Thumb and finger, perhaps wet, turn this piece a quarter turn to lock a bathroom door from inside, against about 0.04 N m. It sits in the end of a brass-coloured lever, where heights from the door's face are: a recess 19.4 mm across from 47.5 to 51, a 13 mm bore under it, and a floor from 30 to 32 with an 8.2 mm hole and a free radius of 4.8 mm behind; nothing may stand beyond 65. The piece must not pull out, and it drives a 5 mm rod with flats 3 mm apart, whose end lies at height 46 on a 35 mm door but only 36.5 on a 44.5 mm one; 200,000 a year.

A wet hand needs something to pinch, so a rib arches across the disc to 6.5 mm above the lever's face, 57.5 mm off the door. It is about 2 mm thick at the crest, with a scoop of 4.5 mm radius at each side for the fingertips and 0.5 mm rounded edges.

Rib, disc and stem are one Zamak 3 zinc die casting, parted at the disc's rim, polished, brass plated and lacquered.

The rod's end moves with the door's thickness, so the socket is long, from 28.8 to 47 mm. It holds 17.2 mm of rod on the thinnest door and 7.7 mm on the thickest. The draft that frees the core leaves 0.25 mm a side at the mouth. On a thick door that is about 6 degrees of lost motion either way, which I accept for a cast socket.

Two lugs, staked out of the stem behind the floor, keep the button in and still turn within the free radius.

The model, in FreeCAD:

```python
"""Turn button."""

import math

import FreeCAD as App
import Part
from FreeCAD import Vector

FACE = 51
BUTTON_R, BUTTON_SINK, RIB_H, RIB_W = 9.5, 3.5, 6.5, 2.4
KEY_R = 4.7
FLOOR = 30
STEM_R = 4
SOCKET_L = 17
ROD_R = 2.5
ROD_FLAT = 3

Z_AXIS = Vector(0, 0, 1)


def xz_face(points, y=0):
    pts = [Vector(x, y, z) for x, z in points]
    return Part.Face(Part.makePolygon(pts + pts[:1]))


def rod_end(z, length, taper, play=0):
    r, x = ROD_R + play, ROD_FLAT / 2 + play
    inset = length * math.tan(math.radians(taper))
    rod = Part.makeCone(r, r - inset, length, Vector(0, 0, z))
    flats = xz_face(
        [(-x, z), (x, z), (x - inset, z + length), (-x + inset, z + length)],
        y=-r - 1,
    ).extrude(Vector(0, 2 * (r + 1), 0))
    return rod.common(flats)


def button_stem(staked):
    """Disc and stem; two lugs are staked out of the stem's thick sides behind the lever's floor, and its socket slides on the rod."""
    seat, end = FACE - BUTTON_SINK, FLOOR - 1.2
    stem = xz_face([
        (0, FACE),
        (BUTTON_R, FACE),
        (BUTTON_R - 0.1, seat),
        (STEM_R + 0.3, seat),
        (STEM_R - 0.1, end),
        (0, end),
    ]).revolve(Vector(0, 0, 0), Z_AXIS, 360)
    if staked:
        lugs = Part.makeCylinder(KEY_R - 0.15, 1.1, Vector(0, 0, end)).common(
            Part.makeBox(2 * KEY_R, 3, 1.1, Vector(-KEY_R, -1.5, end))
        )
        stem = stem.fuse(lugs).removeSplitter()
        for x in (-(STEM_R - 1), STEM_R - 1):
            stem = stem.cut(Part.makeBox(0.8, 3, 0.8, Vector(x - 0.4, -1.5, end)))
    socket = rod_end(end, FLOOR + SOCKET_L - end, 0.5, 0.25)
    return stem.cut(socket)


staked = True

# dome that arches the rib
rim = Vector(BUTTON_R, 0, FACE)
crown = Vector(0.5, 0, FACE + RIB_H)
third = (crown - rim).Length / 3
arch = Part.BezierCurve()
arch.setPoles([
    rim,
    rim + Vector(-0.06, 0, 1.2) * third,
    crown - Vector(-1.2, 0, 0) * third,
    crown,
])
base = Part.makePolygon([crown, Vector(0, 0, FACE + RIB_H), Vector(0, 0, FACE), rim])
outline = Part.Wire(base.Edges + [arch.toBSpline().toShape()])
button = Part.Face(outline).revolve(Vector(0, 0, 0), Z_AXIS, 360)

# a finger scoop each side
scoop = xz_face(
    [
        (RIB_W / 2 - 0.2, FACE + RIB_H + 1),
        (RIB_W / 2 + 0.3, FACE + 1.5),
        (BUTTON_R + 1, FACE + 0.5),
        (BUTTON_R + 1, FACE + RIB_H + 1),
    ],
    y=BUTTON_R + 1,
).extrude(Vector(0, -2 * (BUTTON_R + 1), 0))
corner = Vector(RIB_W / 2 + 0.3, 0, FACE + 1.5)
scoop = scoop.makeFillet(
    4.5, [min(scoop.Edges, key=lambda e: (e.CenterOfMass - corner).Length)]
)
button = button.cut(scoop).cut(scoop.mirror(Vector(0, 0, 0), Vector(1, 0, 0)))
button = button.makeFillet(0.5, [
    e for e in button.Edges
    if isinstance(e.Curve, Part.BSplineCurve)
    and FACE + 0.3 <= e.CenterOfMass.z <= FACE + RIB_H
])

result = button.fuse(button_stem(staked))
Part.show(result)
```
